- Connects the cylinder of a robot's counterbalance with two gas accumulators, a pressure gauge and a filling valve.
- Datum: the cylinder's axis, at the middle of its ports.
- Barrel: 80 mm outside, weldable steel, with two 8 mm ports opposite each other. The joint to it is permanent and must be oil-tight.
- Accumulators: M18x1.5 stems and bodies 120 mm across. They lie beside the barrel, one on each side, parallel to it and pointing toward its closed end.
- Gauge and valve: G1/4, both readable and reachable from one side, square to the barrel.
- Every connection seals on a flat face with a bonded seal.
- Oil at up to 350 bar, rising and falling with each swing of the arm.
- 400 robots a year, one each.

One solid block replaces pipes and fittings, each of which could leak at 350 bar. It is flame-cut from 48 mm S355 plate, which welds to the barrel all round on both faces.

The accumulators set its length. At 106 mm from the axis their bodies clear the barrel by 106 − 60 − 40 = 6 mm. The arms run on to 132 mm each way and are 44 mm wide, enough for a 38 mm spot face under each accumulator. Round the 80.2 mm bore the block widens to 108 mm, which leaves about 14 mm of steel at the thinnest.

An 8 mm gallery is drilled in from each end until it breaks into the bore opposite a barrel port. An M18 plug closes its mouth. Short 6 mm drillings join the gallery to the accumulators and to the two G1/4 ports.

Each port gets a milled spot face, since neither a flame-cut edge nor rolled plate is smooth enough to seal on.

The part in CadQuery (millimetres):

```python
"""Cylinder head."""

import cadquery as cq

PITCH = {18: 1.5}
G14, G14_PITCH = 13.16, 1.337  # ISO 228 G1/4

OIL_PLUG, OIL_PITCH = 18, 1.5  # DIN 908 M18x1.5
BARREL_D = 80
HEAD_THICK = 48
HEAD_ARM = (44, 132)
ACCUMULATOR_Z = 106
SPOT_FACE = 2


def port(plane, points, d, depth, pitch, face_d, way_d, way_depth):
    """What the machines take out for tapped ports: the milled face, the thread, its core and the oil way."""
    at = cq.Workplane(plane).pushPoints(points)
    return (
        at.circle(face_d / 2).extrude(2 * SPOT_FACE)
        .union(at.circle(d / 2).extrude(-depth))
        .union(at.circle((d - pitch) / 2).extrude(-(depth + 2 * pitch)))
        .union(at.circle(way_d / 2).extrude(-way_depth))
    )


HEAD_OUTLINE = [(way * u, way * v) for way in (1, -1) for u, v in
                ((HEAD_ARM[0] / 2, -HEAD_ARM[1]), (HEAD_ARM[0] / 2, -58), (54, -26), (54, 26), (HEAD_ARM[0] / 2, 58), (HEAD_ARM[0] / 2, HEAD_ARM[1]))]

part = cq.Workplane("XY").polyline(HEAD_OUTLINE).close().extrude(HEAD_THICK / 2, both=True)
for y, radius in ((HEAD_ARM[1], 6), (58, 14), (26, 30)):
    part = part.edges("|Z").filter(lambda e: abs(abs(e.Center().y) - y) < 0.01).fillet(radius)

part = part.cut(cq.Workplane("XY").circle(BARREL_D / 2 + 0.1).extrude(HEAD_THICK, both=True))

# plugged galleries, from the ends of the arms into the barrel's seat
for way in (1, -1):
    end = cq.Plane((0, way * (HEAD_ARM[1] - SPOT_FACE), 0), (1, 0, 0), (0, way, 0))
    part = part.cut(port(end, [(0, 0)], OIL_PLUG, 13, OIL_PITCH, 30, 8, HEAD_ARM[1] - 38))

# accumulator ports
under = cq.Plane((0, 0, 0.5 - HEAD_THICK / 2), (1, 0, 0), (0, 0, -1))
part = part.cut(port(under, [(0, ACCUMULATOR_Z), (0, -ACCUMULATOR_Z)], 18, 12, PITCH[18], 38, 6, 22))

# gauge ports
side = cq.Plane((SPOT_FACE - HEAD_ARM[0] / 2, 0, 0), (0, 1, 0), (-1, 0, 0))
part = part.cut(port(side, [(82, 0), (-76, 0)], G14, 11.5, G14_PITCH, 30, 6, 22))

result = part
```
